Under a turntable, five loose cables lie in a round well that is open at the bottom. We need a cover for it, 10 a year.

Take the well's axis and the block's underside as datum. The well is 174 mm across. Around it the block is flat, with four M4 threads on a 186 mm circle, 90° apart. Only a channel, 18 mm wide and 18 mm deep, breaks this face between two of the threads; through it the cables leave sideways, over the cover's rim, to a clip that holds them 2 mm above the base plate. The cover sits inside a 200 mm window in the 10 mm base plate, and the machine stands on the floor, so nothing may reach lower than 10 mm below the datum.

As the turntable swings ±170°, the cables twist and creep over the cover. It carries only their weight. They must not chafe, and the cover has to come off for cable work.

Cables sliding on a surface for years decide the material: acetal is slippery and has no hard edge to wear their jackets. A flat disc does the job, cut by laser from 3 mm sheet, with no tooling for ten pieces.

The diameter is 198 mm. That leaves 1 mm all round in the window and gives a 12 mm wide seat outside the well, save at the cables' channel. The four 4.5 mm holes lie near the middle of that seat, with 3.75 mm of material to the disc's edge.

At 3 mm thick, the disc leaves 7 mm to the floor. Button heads, 2.2 mm high, fit there without countersinks, so the sheet needs no second operation.

CAD program (CadQuery, mm):

```python
"""Well lid. The cables slide on its upper face, z = 3, which lies against the block's underside; z = 0 faces the floor."""

import cadquery as cq

CLEARANCE = {3: 3.4, 4: 4.5, 5: 5.5, 6: 6.6, 8: 9, 10: 11}
LID_D, LID_T, LID_PCD = 198, 3, 186

result = (
    cq.Workplane("XY")
    .circle(LID_D / 2)
    .extrude(LID_T)
    .polarArray(LID_PCD / 2, 0, 360, 4)
    .circle(CLEARANCE[4] / 2)
    .cutThruAll()
)
```
